- Leads gas through the double wall of a water-cooled furnace chamber. One serves the relief valve, two the argon valves: 60 a year.
- Datum: the chamber's axis. The inner wall lies between 250 and 255 mm radius, the outer jacket between 272 and 275 mm. Water at 1.8 bar fills the space between them.
- The holes in both walls can follow the boss.
- Outside, each valve has a G1/4 male thread 10 mm long, and seals on a bonded washer 20.6 mm across and 2 mm thick. The relief valve's own passage is 6 mm.
- Valves are changed in service, with a spanner on hexagons of up to 30 mm.
- Inside: vacuum to 1.3e-5 mbar, then argon at up to 20 kPa over the atmosphere.

The gas must cross a layer of water, so I use one solid piece from the chamber's inside to the valve. Against the water, only its welds to the two walls have to be tight. It is turned from 304 bar, 36 mm in diameter and 48 mm long.

The inner end stands up to 2 mm proud of the chamber's wall, which gives the inside weld an edge to run round. The outer end stands 21 mm off the jacket. That keeps the tapped hole outside: the thread is 13 mm deep and its drilling ends after 19 mm, still short of the jacket. The thread is therefore 8 mm away from the jacket's weld.

Of the valve's 10 mm thread, 8 mm engages under the 2 mm washer, so it doesn't bottom. The faced mouth is flat over 34 mm and seats the 20.6 mm washer fully. The gas bore is 6 mm, like the relief valve's, so the boss is no narrower than that valve.

The model, in OpenSCAD:

```openscad
// Gas boss. Its tapped mouth is the origin, 296 mm from the chamber's axis; z points away from the chamber.

$fn = 96;

G14 = [13.16, 1.337];  // diameter and pitch
DRILL_POINT = tan(20);
BORE_R = 250;
BOSS_D = 36;
BOSS_R = 296;
eps = 0.01;

length = BOSS_R - BORE_R + 2;
thread = G14;
bore = 6;

function core_of(size) =
    let (d = size[0], pitch = size[1])
    d < 14 ? round(10 * (d - pitch + 0.01)) / 10 : round(2 * (d - pitch)) / 2;

module drill(d, depth) {
    translate([0, 0, -eps])
        cylinder(h = depth + eps, d = d);
}

// A hole that ends in the drill's point.
module blind(d, depth) {
    rotate_extrude()
        polygon([
            [0, -eps],
            [d / 2, -eps],
            [d / 2, depth],
            [0, depth + DRILL_POINT * d / 2]
        ]);
}

// A blind tapped hole; its core runs three pitches further.
module tap_hole(size, depth) {
    blind(core_of(size), depth + 3 * size[1]);
    drill(size[0], depth);
}

difference() {
    rotate_extrude()
        polygon([
            [bore / 2, -length],
            [BOSS_D / 2, -length],
            [BOSS_D / 2, -1],
            [BOSS_D / 2 - 1, 0],
            [bore / 2, 0]
        ]);
    rotate([180, 0, 0])
        tap_hole(thread, round(thread[0]));
}
```
